A bench imager for glowing assay plates has a sliding door under its two loading openings. This part keeps room light out at the door's front edge.
- Datum: underside of the top plate, and the front edge of the shut door.
- The door lies 1.5 to 4.3 mm below the top plate and arrives from behind. It must run free.
- A 1.2 mm baffle under the top plate ends flush with the door's front edge.
- Door guides stand to the left and right, 202 mm apart.
- The openings, each 88 mm wide, begin 7.75 mm behind the datum edge.
- A wall stands 27 mm in front. The plate carriage passes 13.5 mm below the top plate.
- Light may only pass round corners, through gaps of about 0.3 mm.
- A 100 N hand on the shut door may bend it down. Allow half of that, 50 N, on this part.
- 200 a year.

The door must run free, yet light must find no straight way in. The sill is therefore an L: a wall 0.3 mm in front of the door and a ledge 0.3 mm below it. Light has to turn down at the door's edge and then back along the ledge. The ledge reaches 7 mm under the door and ends 0.75 mm short of the openings.

It is milled from 6 mm black acetal sheet. A hand can bend the door down onto the ledge, and plastic will not scratch it. The ledge is 1.4 mm thick. With 50 N at its tip, spread over one opening, the stress is 50 x 7.3 / (88 x 1.4² / 6) = 13 MPa. Acetal yields at about 60 MPa.

A length of 201.6 mm leaves 0.2 mm at each guide. Three M3 screws go up into the top plate, countersunk so that the underside stays flat.

CAD program (OpenSCAD, mm):

```openscad
// Door sill.

$fn = 96;
eps = 0.01;

CLEARANCE = 3.4;  // M3
SLAB = 6;
CEILING = 117;
DOOR = [212, 146];
DOOR_T = 4;
DOOR_GAP = 0.3;
GUIDE_LEDGE = 5;
SILL_LEDGE = 7;
DOOR_Z = CEILING - DOOR_GAP - DOOR_T;
SILL_SCREWS = [for (y = [-72, 0, 72]) [5.2, y, -SLAB]];

// A box between pairs of coordinates.
module block(x, y, z) {
    translate([x[0], y[0], z[0]])
        cube([x[1] - x[0], y[1] - y[0], z[1] - z[0]]);
}

function span(size, middle = 0) = [middle - size / 2, middle + size / 2];

// Clearance holes with heads facing down, countersunk for ISO 10642.
module clear_sunk(places, m, grip) {
    head = 1.15 * m;
    for (p = places)
        translate(p - [0, 0, eps]) {
            cylinder(d = CLEARANCE, h = grip + 2 * eps);
            cylinder(r1 = head + eps, r2 = 0, h = head + eps);
        }
}

module sill() {
    difference() {
        block([-SILL_LEDGE, 10], span(DOOR[0] - 2 * GUIDE_LEDGE - 0.4), [-SLAB, 0]);
        block([-10, DOOR_GAP], span(DOOR[0]), [DOOR_Z - DOOR_GAP - CEILING, eps]);
        clear_sunk(SILL_SCREWS, 3, SLAB);
    }
}

sill();
```
